The rod end of a grapple's cylinder needs a removable closure that guides and seals the 40 mm rod at 200 bar and stops the piston, which then pushes with 77 kN. Measured inward from the end of the 80 mm barrel, an M74 × 1.5 thread runs 16 mm deep, the honed 70 mm bore is smooth beyond 20.5 mm, an 8 mm oil port has its centre at 33.5 mm, and the piston must stop at 37 mm; outward, the rod's eye comes to 13 mm. Mud and bark stick to the rod, seals are changed in the field, and 300 are wanted a year.

The closure is screwed in, so it comes out for new seals. About 12 mm of thread carries the stop: 77,000 / (π × 72.4 × 12 / 2) = 56 MPa, which ductile iron bears. It is turned from continuous-cast bar with bore, grooves, spigot and thread in one chucking, so the rod runs true to the barrel.

The inner 7 mm is reduced to 60 mm diameter. Oil from the port can then flow round it, even with the piston against its face.

From the oil side the rod meets a guide ring, a U-cup and a wiper against mud. The bore itself is 40.3 mm and does not touch the rod. For the last 4 mm, outside the wiper, it opens to 44 mm, so that mud that the wiper scrapes off falls clear: a plain bore is only 0.15 mm clear of the rod there, and the mud packs in and scores the rod. A shoulder 2 mm high still holds the wiper in its 48 mm groove. Outside, a groove 5.3 mm wide takes a 3 mm O-ring and a 1.3 mm back-up ring, both within the smooth bore.

The flange is 6 mm thick and leaves 7 mm to the eye. Two 6 mm holes in it take a pin spanner.

The model, in CadQuery:

```python
"""Gland. z = 0 is the face that stops the piston, and z points outward; the barrel ends at z = 37, under the flange."""

import math
import cadquery as cq


def tan(angle):
    return math.tan(math.radians(angle))


DRILL_POINT = 140
BORE, BARREL_OD, ROD_D = 70, 80, 40
GUIDE_T = 1.5
GUIDE_W = 8
GLAND_L, GLAND_NOSE_D, GLAND_NOSE, GLAND_FLANGE = 43, 60, 7, 6
GLAND_THREAD_D, GLAND_PITCH, GLAND_THREAD_L = 74, 1.5, 16
GLAND_RING_D, GLAND_RING_W, GLAND_RING_AT, GLAND_PLAY = 65.2, 4, 10, 0.1
BACKUP_T = 1.3  # a back-up ring on the air side keeps the O-ring out of the gap
GLAND_GUIDE_AT, ROD_SEAL_AT, ROD_WIPER_AT = 4, 20, 35
GLAND_KEY_D, GLAND_KEY_DEEP, GLAND_KEY_R = 6, 5, 31
CUP_WALL = 5
CUP_GROOVE = 8
WIPER_WALL = 4
WIPER_W = 4
WIPER_MOUTH_D = 44  # outside the wiper, so that scraped-off mud falls clear of the rod
SHAFT_PLAY = 0.3


def drilled(d, depth):
    """A hole down from z = 0 that ends in the drill's point."""
    return (
        cq.Workplane("XZ")
        .polyline([(0, 0), (d / 2, 0), (d / 2, -depth), (0, -depth - d / 2 / tan(DRILL_POINT / 2))])
        .close()
        .revolve(360, (0, 0), (0, 1))
    )


def band(inside, outside, z, width):
    """A ring of rectangular section: a groove, or what lies in one."""
    return cq.Workplane("XY").workplane(offset=z).circle(outside / 2).circle(inside / 2).extrude(width)


r, nose, spigot, thread, bore = BARREL_OD / 2, GLAND_NOSE_D / 2, (BORE - GLAND_PLAY) / 2, GLAND_THREAD_D / 2, (ROD_D + SHAFT_PLAY) / 2
flange = GLAND_L - GLAND_FLANGE
start = flange - GLAND_THREAD_L + 1
mouth, step = WIPER_MOUTH_D / 2, ROD_WIPER_AT + WIPER_W / 2  # the wiper's groove takes the step away
gland = (
    cq.Workplane("XZ")
    .polyline([
        (bore + 0.5, 0), (nose - 1, 0), (nose, 1), (nose, GLAND_NOSE), (spigot - 0.5, GLAND_NOSE), (spigot, GLAND_NOSE + 1), (spigot, start), (thread - 1, start), (thread, start + 1),
        (thread, flange), (r, flange), (r, GLAND_L - 1), (r - 1, GLAND_L), (mouth + 0.5, GLAND_L), (mouth, GLAND_L - 0.5), (mouth, step), (bore, step), (bore, 0.5),
    ])
    .close()
    .revolve(360, (0, 0), (0, 1))
    .cut(band(GLAND_THREAD_D - 2 * GLAND_PITCH, BARREL_OD, flange - 2 * GLAND_PITCH, 2 * GLAND_PITCH))  # thread relief
    .cut(band(GLAND_RING_D, BARREL_OD, GLAND_RING_AT, GLAND_RING_W + BACKUP_T))
)
for wall, z, width in ((GUIDE_T, GLAND_GUIDE_AT, GUIDE_W), (CUP_WALL, ROD_SEAL_AT, CUP_GROOVE), (WIPER_WALL, ROD_WIPER_AT, WIPER_W)):
    gland = gland.cut(band(ROD_D, ROD_D + 2 * wall, z, width))
for x in (GLAND_KEY_R, -GLAND_KEY_R):  # for a pin spanner
    gland = gland.cut(drilled(GLAND_KEY_D, GLAND_KEY_DEEP).translate((x, 0, GLAND_L)))

result = gland
```
